Two sloping struts steady our rack sideways. Each ends on the cross brace near the floor, and this part makes that connection, so that the strut can be bolted on at home.

The cross brace is a tube 75 mm wide and 50 mm high with 5 mm corner radii. One M10 bolt passes through it horizontally, 25 mm below its top. The strut's cut end, 75 mm across and 72 mm along the brace, is welded on above the brace, centred over the bolt. The strut pushes or pulls with 1.4 kN at 44 degrees.

Both parts carry 80 microns of powder coat when they meet. The floor is 18 mm below the brace. The bolt holes in the rack's other plates are 11.5 mm squares. Make 10,000 a year.

A U that drops over the brace lets the brace's top take the strut's push, and one bolt holds against lift and sliding. When the strut pulls, its full 1.4 kN bears on the bolt through two legs: 1,400 / (2 x 10 x 3) = 23 MPa in 3 mm S235.

The gap inside is 76 mm. Coat on the four faces takes about 0.3 mm of the 1 mm to spare, and the rest covers scatter in the bends. Tightening the bolt closes the legs on the brace.

The back is 80 mm long, leaving 4 mm at each end of the strut for weld. The legs reach down to the brace's underside, and their free corners have a 5 mm radius.

It is pierced and blanked flat, then folded twice. Each leg has an 11.5 mm square hole, the same punch size as the other plates.

The model, in CadQuery:

```python
"""Saddle, drawn upside down: the outside of its back is on z = 0 and its legs point up."""

import cadquery as cq

TUBE = 75
TUBE_LOW = 50
PLATE = 3
CORNER_R = 5
SQUARE_W, SQUARE_R = 11.5, 1.5  # one punch for all plates
SADDLE_L = 80
SADDLE_GAP = 76  # room for the coat and the bends' scatter; the bolt closes it


def channel(length, width, height, thickness):
    """Plate folded to a U along x, its back on z = 0. Outside sizes."""
    inside = (
        cq.Workplane("XY", origin=(0, 0, thickness))
        .box(length, width - 2 * thickness, height - thickness, centered=(True, True, False))
        .edges("|X and <Z")
        .fillet(thickness)
    )
    return (
        cq.Workplane("XY")
        .box(length, width, height, centered=(True, True, False))
        .edges("|X and <Z")
        .fillet(2 * thickness)
        .cut(inside)
        .edges("|Y and >Z")
        .fillet(CORNER_R)
    )


square = (
    cq.Workplane("XZ", origin=(0, 0, PLATE + TUBE_LOW / 2))
    .rect(SQUARE_W, SQUARE_W)
    .extrude(TUBE, both=True)
    .edges("|Y")
    .fillet(SQUARE_R)
)
saddle = channel(SADDLE_L, SADDLE_GAP + 2 * PLATE, TUBE_LOW + PLATE, PLATE).cut(square)

result = saddle
```
